- Carries a spray boom on an upright hanger, and slides on it to set the boom's height.
- The hanger is a square tube, 31.75 mm wide. Plastic liners 2 mm thick go between it and this part, with 0.2 mm of play on each side. They reach 20 mm in from each end, and their rims add 2 mm to each end.
- Two stop pins cross the hanger, 200 mm apart between their faces. The boom must rise by 120 mm between them.
- A knob with an M8 stud clamps the hanger from one side, at half the part's height. The stud's thread is in a boss of aluminium 6061, 19.05 mm across and 12 mm long, that is welded to this part's outside.
- The boom's pivot lugs, of aluminium 6061, are welded to the front.
- Load: the boom tilts against up to 30 N m.
- Outdoors, wetted by spray. Five a year.

Stop pins 200 mm apart and 120 mm of lift leave 80 mm for the sleeve with its liners' rims. The sleeve takes 76 mm of that, because length is what resists tilting. With the liners' middles 56 mm apart, 30 N m presses each with about 540 N, under 1 MPa on the plastic.

Hanger, play and liners need 36.15 mm inside. A stock square tube of 41.275 x 2.5 mm has 36.275 mm, which leaves a thin gap for glue. It needs no machining inside.

6061-T6 welds to the pivot lugs and the knob's boss, and the 2.5 mm wall is thick enough for that. The tube is sawn to length and drilled once: a 9 mm hole in the middle of one side passes the knob's stud. The liners end 18 mm above and below that point, so the stud presses straight on the hanger.

The model, in FreeCAD:

```python
"""Boom sleeve."""

import FreeCAD as App
import Part
from FreeCAD import Vector

SLEEVE_W = 41.275
SLEEVE_WALL = 2.5
SLEEVE_L = 76
CLEAR = {3: 3.4, 4: 4.5, 5: 5.5, 6: 6.6, 8: 9, 10: 11}
X = Vector(1, 0, 0)

width = SLEEVE_W
wall = SLEEVE_WALL
length = SLEEVE_L
inside = width - 2 * wall

tube = Part.makeBox(width, width, length, Vector(-width / 2, -width / 2, 0))
tube = tube.cut(Part.makeBox(inside, inside, length, Vector(-inside / 2, -inside / 2, 0)))
bore = Part.makeCylinder(CLEAR[8] / 2, wall, Vector(width / 2, 0, length / 2), -X)
tube = tube.cut(bore)

result = tube
Part.show(result)
```
